The bearings of a drill spindle are held in the lower end of a sliding sleeve, the quill, by one threaded ring.

- The quill's mouth has an M37 x 1 internal thread, 6.5 mm long, then a 2 mm relief. The lower bearing's face lies 8 mm inside the mouth.
- Bearing: outer ring 35 mm outside and 29 mm bore; inner ring 23 mm outside, turning at 1,725 rpm with the spindle.
- The spindle's 22 mm collar passes through the ring.
- The chuck turns 5 mm below the quill's mouth.
- Pulling back a jammed drill loads the ring with 1.12 kN. Drilling thrust goes the other way and does not reach it.
- Chips and oil below; a fitter must be able to tighten and remove it.
- Yearly need: 60.

Only the bearing's outer ring may be touched. A 22.6 mm bore alone would let the face rub on the 23 mm inner ring, so the inner face has a recess 29.5 mm across and 1 mm deep. What is left bears on the outer ring.

The bore clears the spindle's collar by 0.3 mm all round, a narrow gap that keeps most chips out without a rubbing seal. At 8 mm high the ring ends flush with the quill, away from the chuck.

About 5.8 mm of thread engages. Over that cylinder, 1,120 N is 1,120 / (π x 37 x 5.8) = 1.7 MPa, so C45 needs no hardening. There is no room for flats, so two 3 mm holes, 29 mm apart, take a pin spanner. The ring is turned and threaded from bar, then drilled in a jig and oiled.

Nothing in its shape locks the ring, and the bearing's drag tends to unscrew its right-hand thread, toward the chuck. So the fitter cleans the oil off both threads and puts one small drop of medium thread locker on them, no more, so that the pin spanner can still turn the ring out.

CAD program (FreeCAD, mm):

```python
"""Ring nut."""

import math
import FreeCAD as App
import Part
from FreeCAD import Vector

DRILL_POINT = 140
RING_NUT_H = 8
RING_THREAD = 37
RING_PIN, RING_BORE = 14.5, 22.6


def drill(d, depth, at):
    """A drilled hole going up from `at`, with its conical point."""
    point = d / 2 / math.tan(math.radians(DRILL_POINT / 2))
    hole = Part.makeCylinder(d / 2, depth, at)
    return hole.fuse(Part.makeCone(d / 2, 0, point, at + Vector(0, 0, depth)))


RING_NUT_HOLES = [drill(3, 4, Vector(x, 0, 0)) for x in (-RING_PIN, RING_PIN)]  # for a pin spanner
RING_NUT_RECESS = (29.5, 1)  # clears the bearing's inner ring and cage

nut = Part.makeCylinder(RING_THREAD / 2, RING_NUT_H)
nut = nut.makeChamfer(0.7, [e for e in nut.Edges if isinstance(e.Curve, Part.Circle)])

nut = nut.cut(Part.makeCylinder(RING_BORE / 2, RING_NUT_H))
recess_d, recess_depth = RING_NUT_RECESS
nut = nut.cut(Part.makeCylinder(recess_d / 2, recess_depth, Vector(0, 0, RING_NUT_H - recess_depth)))

for hole in RING_NUT_HOLES:
    nut = nut.cut(hole)

result = nut.removeSplitter()
Part.show(result)
```
